The gas release of a drone's airbag has a spring-loaded piston, which the user draws back with a 2.5 mm hexagon key; this piece turns half a turn of the key into that draw, then holds the piston safely back. Its axis crosses the piston's at right angles, and distances count outward from the piston's axis: the piston, 9.95 mm across, passes here through an 11 mm bore, a 6 mm bore for this piece goes from there to the housing's face at 13.5 mm, a fixed 2 mm cross pin stands at 9.05 mm, square to both axes and 3.05 mm beside this piece's, on the side to which the piston is drawn, and an indicator is carried beyond 13.9 mm. The piston has a 6 mm neck, whose shoulder lies 0.3 mm short of this piece's axis when fired and must be drawn 3.0 to 3.4 mm against 120 to 180 N, yet be free to strike once the key is turned back. An O-ring of 4 × 1 mm supplies friction; 300 a year.

An eccentric pin on a shaft gives the draw. Within a 5.9 mm shaft, a 2.4 mm pin can sit at most 1.75 mm off centre, and I use all of it: the pin pushes the shoulder 3.25 mm, inside the window. It stops 10 degrees past centre, so the spring itself holds the safe position.

The pin is 2.2 mm long and ends 0.3 mm from the piston's neck. With 180 N at its very tip, its root sees 180 × 2.2 / 1.36 = 290 MPa, so the piece is 420 stainless, turned from bar and hardened.

A groove 2.1 mm wide, with a U-shaped root, runs round the cross pin. It keeps the crank in, and its two flat sides end the turn after 180 degrees. The next groove squeezes the O-ring's 1 mm cord to 0.8 mm. The outer end has a broached socket, 3 mm deep, and a flat that sets the indicator's angle. A socket that ended on a flat floor would leave the broach's chips no room, so a core hole 2.6 mm across is drilled first, 4 mm deep from the outer end: it runs 1 mm deeper than the hexagon.

The part in CadQuery (millimetres):

```python
"""Cocking crank, as it stands with the key turned back. Its inner face lies on z = 0, 5.5 mm from the piston's axis; z points outward, and y the way the piston is drawn. The stop pin runs in a groove with a U-shaped root, which keeps the crank in and ends its half turn."""

import math
import cadquery as cq

CRANK_D = 5.9
CRANK_L = 12
CRANK_KEY, CRANK_CORE = (2.5, 3), (2.6, 4)  # width and depth of the socket, and of the core hole that takes the broach's chips, without its drill point
CRANK_PIN, CRANK_THROW, PAST_CENTRE = (2.4, 2.2), 1.75, 10
CRANK_GROOVE, CRANK_ROOT, CRANK_SEAL, CRANK_SEAL_ROOT = (2.5, 4.6), 4, (5.6, 7), 4.4  # the stop pin's groove and that of the friction ring, from its inner face
CRANK_FLAT = (2.4, 3.6)  # from the axis, and length: it sets the indicator's angle


def turned(outline):
    """A piece that is round about z, from its half section (radius, z)."""
    return cq.Workplane("XZ").polyline(outline).close().revolve(360, (0, 0, 0), (0, 1, 0))


CRANK_PIN_AT = tuple(-CRANK_THROW * f(math.radians(PAST_CENTRE)) for f in (math.sin, math.cos))

r, (near, far) = CRANK_D / 2, CRANK_SEAL
crank = turned([(0, 0), (r, 0), (r, near), (CRANK_SEAL_ROOT / 2, near), (CRANK_SEAL_ROOT / 2, far), (r, far), (r, CRANK_L - 0.3), (r - 0.3, CRANK_L),
                (CRANK_CORE[0] / 2, CRANK_L), (CRANK_CORE[0] / 2, CRANK_L - CRANK_CORE[1]), (0, CRANK_L - CRANK_CORE[1] - 0.3 * CRANK_CORE[0])])
pin = cq.Workplane("XY").center(*CRANK_PIN_AT).circle(CRANK_PIN[0] / 2).extrude(-CRANK_PIN[1])

groove_plane = cq.Workplane("XY").workplane(offset=CRANK_GROOVE[0])
groove_width = CRANK_GROOVE[1] - CRANK_GROOVE[0]
root = groove_plane.center(r, 0).slot2D(2 * r + CRANK_ROOT, CRANK_ROOT).extrude(groove_width)
groove = groove_plane.circle(r + 1).extrude(groove_width).cut(root)

socket = (
    cq.Workplane("XY")
    .workplane(offset=CRANK_L)
    .polygon(6, (CRANK_KEY[0] + 0.05) / math.cos(math.pi / 6))
    .extrude(-CRANK_KEY[1])
)
flat = (
    cq.Workplane("XY")
    .box(r, CRANK_D, CRANK_FLAT[1])
    .translate((-CRANK_FLAT[0] - r / 2, 0, CRANK_L - CRANK_FLAT[1] / 2))
)

result = crank.union(pin).cut(groove).cut(socket).cut(flat)
```
